A bearing hub at a robot's elbow is open on its outer side; this part shuts it, to keep grease in and cement dust out. Measure from the hub's machined face, which is about 145 mm across. The bore is 99.93 mm; the bearing's inner ring lies 6 mm down in it, and its outer ring about 10. The shaft doesn't turn with the hub. A washer on its end, 80 mm across, stands 4 mm proud of the face and must never touch this part. The hub has four M6 threads, 14 mm deep, on a 118 mm circle. The part bears no load apart from knocks, and comes off whenever the bearing is adjusted. 120 a year.

The washer stands proud and moves against the hub, so a flat disc won't do: the cap has to be a shallow cup. I turn it from C45 steel, which takes knocks and repeated removal.

It is 136 mm across and 13 high. The hollow is 90 mm wide and reaches 9 mm above the hub's face, so the washer has 5 mm of air above it and as much around it. The end wall is 4 mm.

A rim 3 mm long enters the bore with 0.03 mm of play and centres the cap. It stops about 7 mm short of the bearing's outer ring, so the cap seats on the hub's face and never pushes on the bearing. Rim and seat are cut in one chucking. Four 6.6 mm holes on the 118 circle have counterbores, 11 wide and 4 deep, which sink two thirds of the screw heads.

CAD program (build123d, mm):

```python
"""Elbow cap."""

from dataclasses import dataclass
from math import cos, hypot, radians, sin, tan
from build123d import *

UP = (0, 0, 1)
NORTH = (0, 1, 0)
EAST = (1, 0, 0)
PORT = 9.73  # G1/8
PITCH = {3: 0.5, 4: 0.7, 5: 0.8, 6: 1, 8: 1.25, PORT: 0.907, 10: 1.5, 12: 1.75, 16: 2, 20: 2.5, 24: 3}
CLEAR = {3: 3.4, 4: 4.5, 5: 5.5, 6: 6.6, 8: 9, 10: 11, 12: 13.5, 16: 17.5, 24: 26}
SLIP = 0.03  # taken off the rim's diameter, as play in the bore
ALLOY_FIT = 0.07  # press fit of the bearing's outer ring in the aluminium hub, which loses 0.03 when 30 degrees warmer


def face(x, y, z, way):
    return Plane((x, y, z), x_dir=NORTH if way[0] else EAST, z_dir=way)


def polar(r, angle):
    return r * cos(radians(angle)), r * sin(radians(angle))


def ring(pcd, count, start=None):
    return [polar(pcd / 2, (180 / count if start is None else start) + 360 * k / count) for k in range(count)]


@dataclass(frozen=True)
class Holes:
    """Equal holes in a face. kind: drilled, tapped, reamed, bored or milled. head: (d, depth) of a counterbore, or (d,) of a countersink.
    wall: how far the tap drill runs on through."""
    face: Plane
    d: float
    depth: float
    kind: str = "drilled"
    at: list = ((0, 0),)
    head: tuple = ()
    through: bool = False
    wall: float = 0

    def places(self, lift=0):
        return [self.face.location * Pos(x, y, lift) for x, y in self.at]

    def threads(self):
        return [{"male": False, "d": self.d, "pitch": PITCH[self.d], "from": tuple(a.position), "to": tuple(b.position)}
                for a, b in zip(self.places(), self.places(-self.depth))]


def clearance(on, at, m, depth, head=()):
    return Holes(on, CLEAR[m], depth, "drilled", at, head, True)


ELBOW_BEARING = (70, 100, 20)
ELBOW_BORE = ELBOW_BEARING[1] - ALLOY_FIT
ELBOW_CAP_AT = ring(118, 4)
CAP_T = 13


def chamfered(profile):
    """The corners of a turned profile; a corner (r, z, c) is broken by c."""
    points = []
    for k, (r, z, *c) in enumerate(profile):
        for other in (profile[k - 1], profile[(k + 1) % len(profile)]) if c else ():
            step = c[0] / hypot(other[0] - r, other[1] - z)
            points.append((r + (other[0] - r) * step, z + (other[1] - z) * step))
        points += [] if c else [(r, z)]
    return points


def turned(profile):
    with BuildPart() as part:
        with BuildSketch(Plane.XZ):
            Polygon(*chamfered(profile), align=None)
        revolve()
    return part.part


def hole_profile(h):
    r, lead = h.d / 2, {"bored": 1, "reamed": 0.5}.get(h.kind, 0)
    mouth = [(r + lead, 0), (r, -lead)] if lead else [(r, 0)]
    if len(h.head) == 2:
        mouth = [(h.head[0] / 2, 0), (h.head[0] / 2, -h.head[1]), (r, -h.head[1])]
    elif h.head:
        mouth = [(h.head[0] / 2, 0), (r, r - h.head[0] / 2)]
    depth = h.depth + h.through
    floor = [(r, -depth), (0, -depth)]
    if h.kind == "tapped" and not h.through:
        core, (end, tip) = r - PITCH[h.d] / 2, (-h.wall - 1, 31) if h.wall else (-depth - 3 * PITCH[h.d], 20)
        floor = [(r, -depth), (core, -depth), (core, end), (0, end - core * tan(radians(tip)))]
    elif h.kind == "reamed" and not h.through:
        floor = [(r, -depth), (0, -depth - r * tan(radians(31)))]
    return [(0, 0), *mouth, *floor]


def drill(*patterns):
    """Cuts holes in the part that is being built."""
    add([place * shape for h in patterns for shape in [turned(hole_profile(h))] for place in h.places()], mode=Mode.SUBTRACT)


def turned_piece(profile, *holes):
    with BuildPart() as part:
        add(turned(profile))
        if holes:
            drill(*holes)
    return part.part


def cap_profile(bore, outside):
    pilot = (bore - SLIP) / 2
    return [(0, CAP_T - 4), (pilot - 5, CAP_T - 4), (pilot - 5, -3, 0.5), (pilot, -3, 0.5), (pilot, 0), (outside / 2, 0, 0.5), (outside / 2, CAP_T, 2), (0, CAP_T)]


ELBOW_CAP = cap_profile(ELBOW_BORE, 136)
ELBOW_CAP_HOLES = clearance(face(0, 0, CAP_T, UP), ELBOW_CAP_AT, 6, CAP_T, (11, 4))

result = turned_piece(ELBOW_CAP, ELBOW_CAP_HOLES)
```
